This part holds a six-axis welding robot above the workshop floor, between a foot plate and a top plate.

Requirements, with heights from the floor:
- The foot plate's upper face is at 12 mm, the top plate's underside at 325.5 mm.
- It surrounds eight 8 mm holes on a 150 mm circle in the top plate, and stays clear of bolts on a 375 mm square.
- Eight 10 mm ribs, 45° apart, brace it at each end. They are cut to suit its outside.
- It carries 2.1 kN of weight.
- If the robot overruns its end stop, it takes 12.6 kN m of torsion together with 10 kN m of bending.
- When the load's moment changes by 780 N m, the tilt must move a point 1,650 mm out by no more than 0.1 mm, ribs ignored.
- 200 a year.

Tilt settles the size, not strength. A round tube resists bending equally whichever way the robot faces, and it is also the best shape for torsion.

Structural tube comes at 177.8, 193.7 and 219.1 mm outside, not at a round 200 mm. A 193.7 × 10 mm tube has I = 24.4 × 10⁶ mm⁴. Over its length of 313.5 mm, 780 N m tilts it by 0.048 mrad, which is 0.08 mm at 1,650 mm. A 177.8 × 10 mm tube would give 0.103 mm and fail. A 193.7 × 8 mm tube would give 0.095 mm, but a wall may come 10% thin, and then it would give 0.105 mm.

In an overrun, bending gives 40 MPa and torsion 25 MPa, together about 59 MPa. Mild steel S235 is ample, and it welds well.

The bore of 173.7 mm clears the holes in the top plate, which reach out to 158 mm.

The piece is tube, sawn square at both ends. It needs no other feature, since plates and ribs meet plain surfaces.

The model, in CadQuery:

```python
"""Column."""

import cadquery as cq

PEDESTAL_H = 340
PEDESTAL_T = 12
TOP_PAD_T = 14.5
COLUMN_D, COLUMN_WALL = 193.7, 10  # a stock size of structural tube

od = COLUMN_D
bore = COLUMN_D - 2 * COLUMN_WALL
start = PEDESTAL_T
end = PEDESTAL_H - TOP_PAD_T

result = (
    cq.Workplane("XY")
    .workplane(offset=start)
    .circle(od / 2)
    .circle(bore / 2)
    .extrude(end - start)
)
```
